This part closes the shaft end of a 22 mm electric motor, mounts it and carries its front bearing. Depths count inward from the mounting face. A plate at least 2 mm thick, its 10 H7 hole chamfered 0.3 mm, takes three M2 screws on a 17 mm circle that enter 2.5 mm. The ball bearing, 3 x 8 x 4 mm with a 4.2 mm inner ring, begins 1.2 mm in front of the face. A stainless tube, 22 mm outside and 21 mm inside, starts at 0.35 mm. The stator's front face has to stop at 9.6 mm; a lug on it, 2.2 mm wide and 2 mm high at 9.1 to 10.4 mm radius, points 45° from one screw. The coil head, 15.8 mm across, starts at 4.5 mm. The shaft brings 34 N either way along the axis and 18 N across the bearing, and the motor's heat leaves through this part. 20,000 a year.

One piece has to centre the plate, the bearing and the tube, so I turn it from 304 stainless, which welds to the tube. Pilot, mounting face and bearing seat are cut in one chucking and run true to each other.

The bearing starts inside the 10 mm pilot, which leaves 1 mm of wall round its 8.02 mm seat. Behind it a shoulder with a 7 mm bore takes an inward push on the outer ring and clears the inner one. An outward pull rests on the bond in the seat.

The wall is 4 mm thick. The screw holes are drilled 3.6 mm deep with a flat bottom and threaded for 3 mm, so they stay blind and let nothing into the coil. A skirt of 20.98 mm centres the tube and ends at 9.6 mm as the stator's stop. Its 18 mm bore clears the coil head. A notch 2.5 mm wide and 2.15 mm deep takes the lug with 0.15 mm of play a side. The rim in front of the tube is 0.35 mm thick, for a laser seam all round.

The model, in CadQuery:

```python
"""Front flange."""

import cadquery as cq

BODY_D = 22
EDGE = 0.15  # broken edges
PILOT_D = 10  # pilot 10 h6
PILOT_H = 1.5
PILOT_CHAMFER = 0.25
ROOT = 0.2  # radius at the foot of the pilot
MOUNT_PCD = 17  # 3 x M2 on a circle of 17
MOUNT_COUNT = 3
MOUNT_THREAD = 2
MOUNT_PITCH = 0.4
MOUNT_SINK = 2.2
MOUNT_DEPTH = 3
MOUNT_DRILL_DEPTH = MOUNT_DEPTH + 1.5 * MOUNT_PITCH
BOND = 0.02  # play of a bonded seat
LEAD_IN = 0.3
TUBE_BORE = 21
FRONT_RIM = 0.35  # the welded seam lies flush behind the front edge
FRONT_WALL = 4
SKIRT_D = TUBE_BORE - BOND
SKIRT_BORE = 18  # the skirt centres the tube and is the stator's stop
SHOULDER_BORE = 7
BEARING_D = 8
BEARING_W = 4
BEARING_SUNK = 0.3
FRONT_SEAT_D = BEARING_D + BOND
FRONT_BEARING_Z = BEARING_SUNK - PILOT_H
FRONT_SHOULDER_Z = FRONT_BEARING_Z + BEARING_W
STACK_Z = 10.4
INSULATOR_T = 0.8
SKIRT_END = STACK_Z - INSULATOR_T
KEY_ANGLE = 45
KEYWAY_W = 2.5
KEYWAY_THROUGH = 8  # a notch from this radius cuts right through the skirt
LUG_H = 2  # height of the stator's lug
LUG_PLAY = 0.15  # over its top
NOTCH_DEPTH = LUG_H + LUG_PLAY


def rims(part, diameter, height):
    """The round edges of that diameter at that height."""
    return part.edges("%CIRCLE").filter(
        lambda edge: abs(2 * edge.radius() - diameter) < 1e-4 and abs(edge.Center().z - height) < 1e-4)


flange = (
    cq.Workplane("XZ")
    .polyline([
        (FRONT_SEAT_D / 2, -PILOT_H), (PILOT_D / 2, -PILOT_H), (PILOT_D / 2, 0), (BODY_D / 2, 0), (BODY_D / 2, FRONT_RIM),
        (SKIRT_D / 2, FRONT_RIM), (SKIRT_D / 2, SKIRT_END), (SKIRT_BORE / 2, SKIRT_END), (SKIRT_BORE / 2, FRONT_WALL),
        (SHOULDER_BORE / 2, FRONT_WALL), (SHOULDER_BORE / 2, FRONT_SHOULDER_Z), (FRONT_SEAT_D / 2, FRONT_SHOULDER_Z)])
    .close()
    .revolve(360, (0, 0, 0), (0, 1, 0))
)
flange = rims(flange, PILOT_D, -PILOT_H).chamfer(PILOT_CHAMFER)
flange = rims(flange, PILOT_D, 0).fillet(ROOT)
flange = rims(flange, BODY_D, 0).add(rims(flange, FRONT_SEAT_D, -PILOT_H)).chamfer(EDGE)
flange = rims(flange, SKIRT_D, SKIRT_END).chamfer(LEAD_IN)

# notch for the stator's lug
notch = (
    cq.Workplane("XY")
    .box(2 * KEYWAY_W, KEYWAY_W, NOTCH_DEPTH, centered=(False, True, False))
    .translate((KEYWAY_THROUGH, 0, SKIRT_END - NOTCH_DEPTH))
    .rotate((0, 0, 0), (0, 0, 1), KEY_ANGLE)
)
flange = flange.cut(notch)

flange = (
    flange.copyWorkplane(cq.Workplane(cq.Plane((0, 0, 0), (1, 0, 0), (0, 0, -1))))
    .polarArray(MOUNT_PCD / 2, 0, 360, MOUNT_COUNT)
    .cskHole(MOUNT_THREAD, MOUNT_SINK, 90, MOUNT_DEPTH)
    .polarArray(MOUNT_PCD / 2, 0, 360, MOUNT_COUNT)
    .hole(MOUNT_THREAD - MOUNT_PITCH, MOUNT_DRILL_DEPTH)
)

result = flange
```
